Body of a 6 g solar toy car, carrying motor, panel and two turning axles. Datum: x rearwards from the front axle, y right from the middle, z up from the floor, in mm.

- Axles: 1.0 steel, 1.05 over end knurls, at x 0, z 3.85 and x 31.2, z 5.35. Hub faces at y ±10.9 in front, −8.3 and +10.4 behind.
- Motor: 6.0 × 12 can along y, centred at x 30.24, y 0, z 10.79. Its 3.0 pinion is fitted first, on the left, and meshes at 5.52 centres with a 9.16 gear on the rear axle, teeth from y −8.7 to −9.9.
- Panel: 30 × 24 board, 0.8 thick, lower front edge at x 6.2, z 16.15, rising 1.5° rearwards. Slots 2.2 × 1.6 on its centreline, 7.5 and 24 back. Resin on top, about 0.55 high at 0.8 from the front edge; the last 0.9 is bare. Underneath, 2.4 solder pads for the motor's leads lie 12.5 back at y 4.5 and 9.2, and a 1.0 wide track runs from the outer one to 28.3 back; all must stay clear.

Pupils fit the panel by hand and may press it with 20 N. 100,000 a year.

The motor and both axles cross the car sideways, so I mould one ABS piece in a tool that parts along the middle of a 2.6 mm upright spine. Beam, carrier, sleeve and shelves all taper outward from there. The channel under each axle is closed at both ends, so a slide from below forms it.

Each axle runs in two 2 mm lands of 1.08 mm bore, which the knurls can pass. The box ends stop 0.25 mm short of the hubs.

The motor enters from the right and meets a lip. Its 4.9 mm window lets the pinion through. A 6.01 mm land centres the can and three ribs at 5.84 mm grip it.

A fixed hook reaches 0.8 mm over the panel's front edge, and 1.5 mm pegs fill the slots sideways. The tail springs back to let the rear edge in. It keeps the spine's 2.6 mm, because its root takes the bending.

The shelves span 16.6 mm under a 24 mm panel, so a 20 N press on the overhanging edge sets their thickness and the spine's. By my estimate it puts about 220 Nmm on the front shelf's root, 9.2 mm wide. At 1.2 mm thick that would be 100 MPa, where ABS yields near 40; at 2.4 mm it is 25. Near a front corner it also puts at least 170 Nmm on the spine's front leg, 7 mm wide. At 1.4 mm thick that would be 75 MPa; at 2.6 mm it is 22, and 30 if the leg takes the whole 20 × 12 = 240 Nmm.

The rear shelf reaches up to 3.3 mm past the web that carries it. The panel, tilting over its tip, puts 240 / 8.3 = 29 N there: 95 Nmm on 6.1 × 1.9 mm, or 26 MPa. It is 2.0 mm thick at the spine and just clears the motor sleeve. The gap over the sleeve's crown would be under 0.2 mm, a knife edge in the tool, so the web fills it along the sleeve's whole length. Beside the web the steel is at least 0.5 mm thick; a thicker shelf would thin it. The thicker shelves and spine add about 0.5 g. The body now weighs 2.0 g; with the motor's 1.5, the panel's 2.1 and about 1.4 for wheels, axles and gears, the car comes to 7 g, 1 g over the brief.

The model, in CadQuery:

```python
"""Chassis. One moulding: spine, hooks, sprung tail, front beam, rear carrier, motor sleeve and two shelves for the panel."""

import math
import cadquery as cq

DRAFT = 0.6  # degrees, on the long faces of the mouldings
SLOPE = math.tan(math.radians(DRAFT))
BLEND_R = 0.3  # inside corners
EDGE_R = 0.25  # along the nose, and the beam's leading edge and tips
LEAD_IN = 0.3  # chamfer at the mouth of a bore
WHEELBASE = 31.2
WIDTH = 30
FRONT_TYRE_D, FRONT_TYRE_W = 7.7, 2.5
REAR_TYRE_D, REAR_TYRE_W = 10.7, 4.3
FRONT_BOSS_L = 1.6
REAR_BOSS_L = 0.3
DISH_DRAFT = 3
FRONT_Z, REAR_Z = FRONT_TYRE_D / 2, REAR_TYRE_D / 2
FRONT_WHEEL_Y, REAR_WHEEL_Y = WIDTH / 2 - FRONT_TYRE_W, WIDTH / 2 - REAR_TYRE_W  # inner faces of the tyres
AXLE_BEARING_D, BEARING_L = 1.08, 2  # two short lands carry each axle
END_FLOAT = 0.5
GEAR_W = 1.2
GEAR_HUB_IN = 0.4
GEAR_HUB_OUT = 0.5
CENTRES = 5.52  # from the bore of the rear axle to the motor's seat
MESH_ANGLE = 100  # from the rear axle to the motor, counted from +x
MOTOR_X = WHEELBASE + CENTRES * math.cos(math.radians(MESH_ANGLE))
MOTOR_Z = REAR_Z + CENTRES * math.sin(math.radians(MESH_ANGLE))
GEAR_Y = REAR_WHEEL_Y - REAR_BOSS_L - GEAR_HUB_OUT - GEAR_W  # inner face of the teeth
MOTOR_L = 12
MOTOR_EDGE_R = 0.4
MOTOR_Y = -MOTOR_L / 2
PANEL_L = 30
BOARD_T = 0.8
PANEL_X, PANEL_Z, PANEL_TILT = 6.2, 16.15, 1.5
PEGS_AT = (7.5, 24)
SPINE_T, SPINE_DRAFT = 2.6, 1  # the front leg carries 20 N on the panel's corner
SPINE_HOLE_D = 3.2
SPINE_HOLES = [(1.9, 9.3), (5.7, 12.6), (14.5, 12.2), (20.8, 9.4)]
FLOOR_Z = 5.4  # lower edge of the spine, top of the beam, underside of the carrier
NOSE = [(-3.15, 4.8), (-0.8, 11.9), (4.4, 18.05)]
HEEL, ARCH, BELLY_X = (2.9, 4.8), (10.1, 10.4), 22
TAIL_OUTSIDE = [(38.6, FLOOR_Z), (43.9, 10.9), (40.1, 17.4), (39.6, 18.6)]
TAIL_INSIDE = [(40.6, 11.5), (37.9, 7.4), (34.8, 7.4)]  # the tail's root, behind the wheel
TAIL_R, TAIL_INSIDE_R, HOOK_TIP_R = 1.2, 2, 0.12  # the tail is a spring, about 4 N/mm at the hook, and bears 5 N from the front or the side
FRONT_HOOK_TOP = (7, 18.15)
FRONT_REACH, FRONT_RISE, FRONT_SLOPE = 0.8, 0.55, 24  # the front hook's underside lies on the resin
HOOK_REACH, HOOK_GAP = 0.65, 0.08  # the tail's hook is a square catch over the board's bare edge
HOOK_PRELOAD, HOOK_LEAN = 0.25, 20  # under the catch the tail presses the board forward and down
HOOK_RAMP, HOOK_LEAD = 52, 0.5  # the lead-in's angle, and how far behind the board's edge it begins
PEG_D, PEG_H, PEG_CHAMFER = 1.5, 0.6, 0.25
FRONT_SHELF_T, REAR_SHELF_T = 2.4, 2.0  # for 20 N on the panel's edge; the rear shelf just clears the sleeve
FRONT_SHELF_AT, FRONT_SHELF_HALF = 0.8, 5.2
SHELF_HALF, SHELF_SWEEP, FRONT_SHELF_END = 8.3, 5.5, 10  # under the panel the front shelf sweeps out to the full span
REAR_SHELF_AT, REAR_SHELF_END, WEB_HALF = 21, 27.2, 2.0  # the rear shelf stands on the sleeve by a web as long as the sleeve
BEAM_HALF = FRONT_WHEEL_Y - FRONT_BOSS_L - END_FLOAT / 2
BEAM_T, BEAM_FRONT, BEAM_REAR = 1.4, (-3.6, -2.0), (3.4, 2.2)  # x of each edge at the middle and at the tips
CARRIER_LEFT = GEAR_Y - GEAR_HUB_IN - END_FLOAT / 2
CARRIER_RIGHT = REAR_WHEEL_Y - REAR_BOSS_L - END_FLOAT / 2
CARRIER_T, CARRIER_FRONT = 1.5, (25.8, 26.9)
CARRIER_REAR = (34.2, 33.6)
TIP_R = 0.4
BOX_HALF, BOX_TIP_HALF, BOX_TAPER_L, BOX_DROP = 2.3, 1.5, 2.7, 1.45
CHANNEL_W, CHANNEL_OVER, CHANNEL_DRAFT = 2.4, 0.7, 3  # open underneath, relieves the middle of the bore
GATE_PAD_X, GATE_PAD_HALF = 2.6, 0.7  # behind the front axle box, takes the gate
SLEEVE_D, SLEEVE_LIP, SLEEVE_EDGE_R, WINDOW_D = 7.9, 0.7, 0.45, 4.9
SLEEVE_RIGHT = 5
SLEEVE_BORE, SLEEVE_LAND_L = 6.01, 3.5  # a straight land, a slip fit, centres the front of the 6 mm motor can
SLEEVE_RELIEF_D = 6.1  # behind the land the bore clears the can
SEAT_RIBS, SEAT_RIB_D, SEAT_RIB_W, SEAT_RIB_L = 3, 5.84, 0.4, 2  # crush ribs start at the lip and grip the can with about 20 N
SEAT_GUIDE_D, SEAT_RIB_RAMP = 6.03, 1  # behind the land they run on lower, and steady the can's rear
NECK_HALF = 2.2


def tan(degrees):
    return math.tan(math.radians(degrees))


def on_panel(along, above=0):
    """(x, z) of a place along the panel and above its underside."""
    tilt = math.radians(PANEL_TILT)
    return (PANEL_X + along * math.cos(tilt) - above * math.sin(tilt), PANEL_Z + along * math.sin(tilt) + above * math.cos(tilt))


def section(points):
    """A half section (radius, z), to be revolved about z."""
    return cq.Workplane("XZ").polyline(points).close()


def wing_plan(front, rear, half):
    """Plan of a cross plate whose edges sweep in toward its tips."""
    edge = (
        cq.Workplane("XY")
        .moveTo(front[1], -half)
        .threePointArc((front[0], 0), (front[1], half))
        .polyline([(rear[1], half), (rear[0], 0), (rear[1], -half)], includeCurrent=True)
        .close()
        .val()
    )
    return cq.Sketch().face(edge).vertices("<X").fillet(TIP_R)


def bar_plan(x, half, left, right, tip_half=None):
    """Plan of a cross bar, drafted both ways from the spine; tip_half narrows its ends."""
    side = [(half - SLOPE * left, -left), (half, 0), (half - SLOPE * right, right)]
    if tip_half:
        knees = [(half - SLOPE * (end - BOX_TAPER_L), way * (end - BOX_TAPER_L)) for way, end in ((-1, left), (1, right))]
        side = [(tip_half, -left), knees[0], (half, 0), knees[1], (tip_half, right)]
    points = [(x + w, y) for w, y in side] + [(x - w, y) for w, y in side[::-1]]
    return cq.Sketch().polygon(points + points[:1])


def cross_member(plan, low, high):
    """A plan raised from low to high at the spine; it thins toward its tips by the draft."""
    reach = WIDTH / 2
    profile = (
        cq.Workplane("YZ", origin=(-2 * WHEELBASE, 0, 0))
        .polyline([(-reach, low + SLOPE * reach), (0, low), (reach, low + SLOPE * reach),
                   (reach, high - SLOPE * reach), (0, high), (-reach, high - SLOPE * reach)])
        .close()
        .extrude(4 * WHEELBASE)
    )
    return cq.Workplane("XY", origin=(0, 0, low - 1)).placeSketch(plan).extrude(high - low + 2).intersect(profile)


def front_shelf_plan():
    side = [(FRONT_SHELF_AT, 0), (FRONT_SHELF_AT + SLOPE * FRONT_SHELF_HALF, FRONT_SHELF_HALF), (FRONT_SHELF_AT + SHELF_SWEEP, SHELF_HALF),
            (FRONT_SHELF_END - SLOPE * SHELF_HALF, SHELF_HALF), (FRONT_SHELF_END, 0)]
    points = side + [(x, -y) for x, y in side[-2:0:-1]]
    return cq.Sketch().polygon(points + points[:1]).vertices("not (<X or >X)").fillet(TIP_R)


def round_corners(face, points, radius):
    """Fillet the corners of a flat face that lie nearest to the points."""
    corners = [min(face.Vertices(), key=lambda v: (v.Center() - cq.Vector(*point)).Length) for point in points]
    return face.fillet2D(radius, corners)


def spine_outline():
    """The tail is drawn as moulded: the panel holds it back by the preload."""
    front_tip = on_panel(FRONT_REACH, BOARD_T + FRONT_RISE)
    front_notch = on_panel(0, BOARD_T + FRONT_RISE - FRONT_REACH * tan(FRONT_SLOPE))
    wall, catch = PANEL_L - HOOK_PRELOAD, BOARD_T + HOOK_GAP
    hook_tip = on_panel(wall - HOOK_REACH, catch)
    hook_peak = on_panel(PANEL_L + HOOK_LEAD, catch + (HOOK_REACH + HOOK_PRELOAD + HOOK_LEAD) * tan(HOOK_RAMP))
    hook = [on_panel(wall + BOARD_T * tan(HOOK_LEAN)), on_panel(wall - HOOK_GAP * tan(HOOK_LEAN), catch), hook_tip, hook_peak]
    back = on_panel(REAR_SHELF_END + 0.5)
    edge = (
        cq.Workplane("XY")
        .moveTo(*NOSE[0])
        .threePointArc(NOSE[1], NOSE[2])
        .polyline([FRONT_HOOK_TOP, front_tip, front_notch, on_panel(0), back, *TAIL_INSIDE[::-1], *hook, *TAIL_OUTSIDE[::-1],
                   (BELLY_X, FLOOR_Z), ARCH, HEEL], includeCurrent=True)
        .close()
        .val()
    )
    bends = [NOSE[-1], TAIL_INSIDE[-1], *TAIL_OUTSIDE[:3], (BELLY_X, FLOOR_Z)]
    face = cq.Face.makeFromWires(edge)
    face = round_corners(face, TAIL_INSIDE[:2], TAIL_INSIDE_R)
    face = round_corners(face, bends, TAIL_R)
    face = round_corners(face, (ARCH, TAIL_OUTSIDE[-1], back), TIP_R)
    face = round_corners(face, (front_tip, hook_tip, hook_peak), HOOK_TIP_R)
    return face.outerWire()


def panel_seat():
    """Two shelves, each with a peg on the mould's parting."""
    rear_plan = bar_plan((REAR_SHELF_AT + REAR_SHELF_END) / 2, (REAR_SHELF_END - REAR_SHELF_AT) / 2, SHELF_HALF, SHELF_HALF)
    pegs = (
        cq.Workplane("XY", origin=(0, 0, -REAR_SHELF_T / 2))
        .pushPoints([(at, 0) for at in PEGS_AT])
        .circle(PEG_D / 2)
        .extrude(REAR_SHELF_T / 2 + PEG_H)
        .faces(">Z")
        .edges()
        .chamfer(PEG_CHAMFER)
    )
    return (
        cross_member(front_shelf_plan(), -FRONT_SHELF_T, 0)
        .union(cross_member(rear_plan, -REAR_SHELF_T, 0))
        .union(pegs)
        .rotate((0, 0, 0), (0, 1, 0), -PANEL_TILT)
        .translate((PANEL_X, 0, PANEL_Z))
    )


def along_y(body, x, z):
    """Lay a body down so that its z points to the car's left."""
    return body.rotate((0, 0, 0), (1, 0, 0), 90).translate((x, 0, z))


def sleeve_body():
    r, left = SLEEVE_D / 2, SLEEVE_LIP - MOTOR_Y
    sleeve = (
        section([(0, -SLEEVE_RIGHT), (r - SLOPE * SLEEVE_RIGHT, -SLEEVE_RIGHT), (r, 0), (r - SLOPE * left, left), (0, left)])
        .revolve(360, (0, 0, 0), (0, 1, 0))
        .faces(">Z")
        .edges()
        .fillet(SLEEVE_EDGE_R)
    )
    return along_y(sleeve, MOTOR_X, MOTOR_Z)


def motor_seat():
    """The motor's room, from the sleeve's mouth on the right to the lip that stops it. Bore and ribs only widen toward the mouth."""
    r, crest, guide, stop = SLEEVE_BORE / 2, SEAT_RIB_D / 2, SEAT_GUIDE_D / 2, -MOTOR_Y
    land_end, grip_end, relief = stop - SLEEVE_LAND_L, stop - SEAT_RIB_L, SLEEVE_RELIEF_D / 2
    mouth = relief + SLOPE * (SLEEVE_RIGHT + land_end)
    rib_back = mouth + LEAD_IN
    rib = (
        section([(rib_back, stop), (crest, stop), (crest, grip_end), (guide, grip_end - SEAT_RIB_RAMP),
                 (guide, -SLEEVE_RIGHT), (rib_back, -SLEEVE_RIGHT)])
        .extrude(SEAT_RIB_W)
        .translate((0, SEAT_RIB_W / 2, 0))
    )
    room = section([(0, stop), (r - MOTOR_EDGE_R / 2, stop), (r, stop - MOTOR_EDGE_R / 2), (r, land_end), (relief, land_end - LEAD_IN),
                    (mouth, -SLEEVE_RIGHT), (0, -SLEEVE_RIGHT)]).revolve(360, (0, 0, 0), (0, 1, 0))
    for i in range(SEAT_RIBS):
        room = room.cut(rib.rotate((0, 0, 0), (0, 0, 1), MESH_ANGLE + i * 360 / SEAT_RIBS))
    lead_in = section([(0, 2 * LEAD_IN - SLEEVE_RIGHT), (mouth - LEAD_IN, 2 * LEAD_IN - SLEEVE_RIGHT),
                       (mouth + LEAD_IN, -SLEEVE_RIGHT), (0, -SLEEVE_RIGHT)]).revolve(360, (0, 0, 0), (0, 1, 0))
    return along_y(room.union(lead_in), MOTOR_X, MOTOR_Z)


AXLE_BOXES = [(0, FRONT_Z, BEAM_HALF, BEAM_HALF), (WHEELBASE, REAR_Z, CARRIER_LEFT, CARRIER_RIGHT)]


def axle_channel(x, z, left, right):
    """The pocket between an axle's two bearing lands."""
    plan = cq.Sketch().rect(CHANNEL_W, left + right - 2 * BEARING_L).vertices().fillet(BLEND_R)
    downward = cq.Plane(origin=(x, (right - left) / 2, z + CHANNEL_OVER), xDir=(1, 0, 0), normal=(0, 0, -1))
    return cq.Workplane(downward).placeSketch(plan).extrude(CHANNEL_OVER + 2 * BOX_DROP, taper=-CHANNEL_DRAFT)


def axle_bore(x, z, left, right):
    r = AXLE_BEARING_D / 2
    bore = section([(0, left), (r + LEAD_IN, left), (r, left - LEAD_IN), (r, LEAD_IN - right), (r + LEAD_IN, -right), (0, -right)])
    return along_y(bore.revolve(360, (0, 0, 0), (0, 1, 0)), x, z)


def is_root(edge, outline):
    """The inside corners where the cross members meet the flanks of the spine."""
    if any(abs(abs(edge.positionAt(t).y) - SPINE_T / 2) >= 0.001 for t in (0, 0.5, 1)):
        return False
    middle = edge.positionAt(0.5)
    return outline.distance(cq.Vertex.makeVertex(middle.x, middle.z, 0)) > 2 * EDGE_R


def front_beam():
    plate = cross_member(wing_plan(BEAM_FRONT, BEAM_REAR, BEAM_HALF), FLOOR_Z - BEAM_T, FLOOR_Z + 0.05)
    one_side = cq.Workplane("XY").box(WHEELBASE, WIDTH, WHEELBASE, centered=(True, False, True))
    return plate.intersect(one_side).faces(">Z").edges("<X").fillet(EDGE_R).mirror("XZ", union=True)


def spine_half(outline, reach):
    """The spine from the parting to one flank, drafted; a positive reach goes toward -y."""
    flank = outline.offset2D(-abs(reach) * tan(SPINE_DRAFT), "intersection")[0].translate(cq.Vector(0, 0, reach))
    return along_y(cq.Workplane(obj=cq.Solid.makeLoft([outline, flank], True)), 0, 0)


def nose_edge(spine, y):
    """The edge of the nose on the flank nearest to y."""
    beside_nose = cq.Vertex.makeVertex(NOSE[1][0], y, NOSE[1][1])
    return min(spine.edges().vals(), key=lambda edge: edge.distance(beside_nose))


def together(bodies):
    """Several bodies on one workplane, to be joined or cut at once."""
    return cq.Workplane("XY").newObject([body.val() for body in bodies])


outline = spine_outline()
carrier = cross_member(wing_plan(CARRIER_FRONT, CARRIER_REAR, CARRIER_LEFT), FLOOR_Z, FLOOR_Z + CARRIER_T)
boxes = [cross_member(bar_plan(x, BOX_HALF, left, right, BOX_TIP_HALF), z - BOX_DROP, top)
         for (x, z, left, right), top in zip(AXLE_BOXES, (FLOOR_Z - BEAM_T / 2, REAR_Z + BOX_DROP))]
gate_pad = cross_member(bar_plan(GATE_PAD_X, GATE_PAD_HALF, GATE_PAD_HALF, GATE_PAD_HALF), FRONT_Z - BOX_DROP, FLOOR_Z - BEAM_T / 2)
neck = cross_member(bar_plan(MOTOR_X, NECK_HALF, SLEEVE_LIP - MOTOR_Y, SLEEVE_RIGHT), FLOOR_Z + CARRIER_T / 2, MOTOR_Z)
web = cross_member(bar_plan(MOTOR_X, WEB_HALF, SLEEVE_LIP - MOTOR_Y, SLEEVE_RIGHT), MOTOR_Z, on_panel(REAR_SHELF_AT, -REAR_SHELF_T / 2)[1])
beam, sleeve, seats, motor_room = front_beam(), sleeve_body(), panel_seat(), motor_seat()
cuts = [feature(*box) for box in AXLE_BOXES for feature in (axle_channel, axle_bore)]
spine_holes = (
    cq.Workplane("XZ")
    .pushPoints(SPINE_HOLES)
    .circle(SPINE_HOLE_D / 2)
    .extrude(SPINE_T / 2, taper=-SPINE_DRAFT)
    .mirror("XZ", union=True)
)
window = (
    cq.Workplane("XZ", origin=(MOTOR_X, MOTOR_Y, MOTOR_Z))
    .circle(WINDOW_D / 2)
    .extrude(SLEEVE_LIP, taper=-DISH_DRAFT)
)

chassis = spine_half(outline, -SPINE_T / 2).union(spine_half(outline, SPINE_T / 2))
chassis = chassis.newObject([nose_edge(chassis, y) for y in (-SPINE_T, SPINE_T)]).fillet(EDGE_R)
chassis = chassis.union(together([beam, carrier, *boxes, neck, sleeve]))
chassis = chassis.edges().filter(lambda edge: is_root(edge, outline)).fillet(BLEND_R)
chassis = (
    chassis.union(together([seats, web, gate_pad]))
    .cut(spine_holes)
    .cut(together([motor_room, *cuts]))
    .cut(window)
)

result = chassis
```
